The last cut in a bracket die goes through a carrier 20 mm wide in 1 mm mild steel, taking out a 12 mm long piece. This part is the lower cutting edge; we need 12 a year.

It presses into a through window in the bending anvil, 24 mm along the strip, 38 across and 60 high, with 1 mm corner radii. It stands directly on the mild steel shoe, over a slug opening of 18 x 32 mm. All are on one centre.

The blade measures 11.97 mm along the strip and 23.97 across. Two of its corners are square. It enters by 1 mm and should have 0.075 mm clearance on each of its two cutting sides. Cutting takes 2 x 20 x 1 x 300 = 12 kN.

Edges must stand 80,000 strokes. For regrinding, the part is knocked out and later shimmed, and the anvil stays as it is.

As a separate piece, the edge can be reground without lowering the anvil. I chose D2 at about 60 HRC, milled, hardened and ground, with the opening wire-eroded.

The opening is 12.12 mm along the strip, which gives 0.075 mm on each cutting side. Across the strip it is 26.12 mm, more than the blade needs. I gave its corners radii of about 1 mm, and the extra length moves them beyond the blade's square corners, which would otherwise hit them. Nothing is cut at those ends, so the wide gap does no harm.

After a 6 mm land the opening grows to 14 x 28 mm and releases the slug. A wire can't cut this step, and its 2 mm corner radii are too small to mill 54 mm deep, so the wider part is spark-eroded from below with an electrode. Walls are then 5 mm, held by the anvil.

At 60 mm high it reaches the shoe. There the pressure is 12,000 / (23 x 37 - 18 x 32) = 44 MPa, which mild steel bears without a hard plate. It is 0.015 mm over its seat, with 1.5 mm chamfers at the corners.

CAD program (CadQuery, mm):

```python
"""Parting insert, where it stands in the die: its centre is at x = -160, y = 0, and its foot at z = 0. The strip runs along x."""

import cadquery as cq

PRESS = 0.015
PITCH = 50
GAP = 12
CARRIER = 20
X_PIERCE = 115
X_PART = X_PIERCE - 5.5 * PITCH
CUT_GAP = 0.06
LAND = 6
PUNCH_R = 1
OVERLAP = 2
PARTING_WAY = (GAP, CARRIER + 2 * OVERLAP + 2 * PUNCH_R)
DIE_RELIEF = 1
PLATE_EDGE = 1
DIE_BACKING_T = 18
DIE_T = 42
FACE_H = DIE_BACKING_T + DIE_T
INSERT_WALL, INSERT_CORNER = 6, 1.5

length, width = PARTING_WAY
plane = cq.Workplane("XY", origin=(X_PART, 0, 0))

part = (
    plane.rect(length + 2 * INSERT_WALL + PRESS, width + 2 * INSERT_WALL + PRESS)
    .extrude(FACE_H)
    .edges("|Z")
    .chamfer(INSERT_CORNER)
    .faces("<Z")
    .edges()
    .chamfer(PLATE_EDGE / 2)  # leads it into its seat
)

for grow, depth in ((CUT_GAP, FACE_H), (DIE_RELIEF, FACE_H - LAND)):
    window = (
        plane.rect(length + 2 * grow, width + 2 * grow)
        .extrude(depth)
        .edges("|Z")
        .fillet(PUNCH_R + grow)
    )
    part = part.cut(window)

result = part
```
